- Closes the front and top of a computer case and lets cooling air in.
- Datum: middle of the case's underside; x across, front at minus; y along; z up.
- The case tray has floor, back and ends: 137 mm across, 320 mm long, ends just under 198.5 mm high. It has M3 nuts at y ±120: on its front lip at z = 11, and on its back at z = 189.
- Three fans in one 140 g pack hang behind the front and cool a 120 W graphics card. Between them and the front lies a 1.5 mm finger guard with upright slots, 5 mm wide at 8 mm pitch. Each sweeps 72 mm around a 24 mm hub, centred at y −50, 28, 106 and z = 97. M3 threads: those three y at z = 151, and y −50, 106 at z = 47.
- Outer limits: 145 wide, 201 high, where a bar of the cart's frame crosses over the case. For service that bar is unscrewed first, from outside the frame.
- Must lift off from above for service.
- Humid air, no direct rain. 10 yearly.

To lift off upward, the cover is one sheet with two bends: front, top, and an 18 mm lip that hooks over the tray's back. Four M3 screws hold it. I laser-cut it from 1.5 mm 5052; it carries only the fans and their guard.

Each fan gets four louvre slots, 62 mm wide and 18 mm high, with 6 mm bars between. Less the rounded corners that is about 4,200 mm² open, but only some 2,500 mm² of it lies in front of the 3,600 mm² the fan sweeps, and the guard leaves five eighths of that, about 1,600 mm². So the front does throttle the fans, though not by much: to carry off the card's 120 W in air that warms by 15 K takes 6.6 litres a second, or 1.4 m/s through the three openings. With a flow coefficient of 0.6 that costs about 3 Pa, which fans of this size can spare. The slots can be that wide because the guard behind them keeps fingers out. Two thin slots sit lower on the front.

A cut sheet this size with so many openings is too limp to tumble, so its edges are brushed by hand while it is flat. Bending and powder coating follow.

The part in build123d (millimetres):

```python
"""Case cover. Louvred front and top, with a lip over the tray's back."""

from build123d import *

THIN = (1.5, 1.5)
CASE_W = 140
CASE_L = 320
CASE_H = 200
CASE_PLAY = 0.3
VENT_Y, VENT_Z, VENT_PITCH, VENT_W, VENT_H, VENT_BAR, VENT_CORNER = 28, 97, 78, 62, 90, 6, 16
DASH_Y, DASH_Z, DASH_PITCH, DASH_L, DASH_W, INTAKE_SCREW_Z = -40, 34, 54, 44, 5, (47, 151)
TRAY_LIP_H = 18
COVER_SCREW = (120, 11)
CLEAR = {3: 3.4, 4: 4.5, 5: 5.5, 6: 6.6, 8: 9}
X = Vector(1, 0, 0)
Z = Vector(0, 0, 1)
CUT = Mode.SUBTRACT
UP = (Align.CENTER, Align.CENTER, Align.MIN)


def spot(at, z=Z, x=None):
    """A place whose z axis points along z."""
    return Location(Plane(at, x_dir=x, z_dir=z))


def rod(d, length, starts, way=Z, mode=Mode.ADD):
    """Cylinders that run along way from each start."""
    with Locations([spot(at, way) for at in starts]):
        Cylinder(d / 2, length, align=UP, mode=mode)


def drill(d, depth, starts, way=-Z):
    rod(d, depth, starts, way, CUT)


def bent_section(plane, points, sheet):
    """The section of a bent strip whose outside runs through points, turning left at each."""
    t, r = sheet
    outside = [Vector(p) for p in points]
    inward = [Z.cross((b - a).normalized()) * t for a, b in zip(outside, outside[1:])]
    inside = [p + u + v for p, u, v in zip(outside, [Vector(), *inward], [*inward, Vector()])]
    with BuildSketch(plane) as section:
        Polygon(*outside, *reversed(inside), align=None)
        for bends, radius in ((inside[1:-1], r), (outside[1:-1], r + t)):
            fillet([v for v in section.vertices() if any((Vector(v) - p).length < 1e-6 for p in bends)], radius)
    return section.sketch


CASE_T = THIN[0]
VENT_COLUMNS = [VENT_Y + k * VENT_PITCH for k in (-1, 0, 1)]
COVER_SCREWS = {side: [(s * COVER_SCREW[0], z) for s in (-1, 1)] for side, z in ((-1, COVER_SCREW[1]), (1, CASE_H - COVER_SCREW[1]))}
INTAKE_SCREWS = [(y, INTAKE_SCREW_Z[1]) for y in VENT_COLUMNS] + [(y, INTAKE_SCREW_Z[0]) for y in VENT_COLUMNS[::2]]


def louvres():
    """Three columns of four slots."""
    with BuildSketch(Plane.YZ) as slots:
        with Locations([(y, VENT_Z) for y in VENT_COLUMNS]):
            RectangleRounded(VENT_W, VENT_H, VENT_CORNER)
            with GridLocations(0, (VENT_H + VENT_BAR) / 4, 1, 3):
                Rectangle(VENT_PITCH, VENT_BAR, mode=CUT)
    return slots.sketch


side = CASE_W / 2
with BuildPart() as cover:
    extrude(bent_section(Plane.XZ, [(side, CASE_H - TRAY_LIP_H), (side, CASE_H), (-side, CASE_H), (-side, CASE_PLAY)], THIN), amount=CASE_L / 2, both=True)
    extrude(louvres(), amount=-side, mode=CUT)
    with BuildSketch(Plane.YZ):
        with Locations((DASH_Y, DASH_Z)), GridLocations(DASH_PITCH, 0, 2, 1):
            SlotOverall(DASH_L, DASH_W)
    extrude(amount=-side, mode=CUT)
    drill(CLEAR[3], CASE_T, [(-side, y, z) for y, z in INTAKE_SCREWS], X)
    for s, points in COVER_SCREWS.items():
        drill(CLEAR[3], CASE_T, [(s * side, y, z) for y, z in points], -s * X)

result = cover.part
```
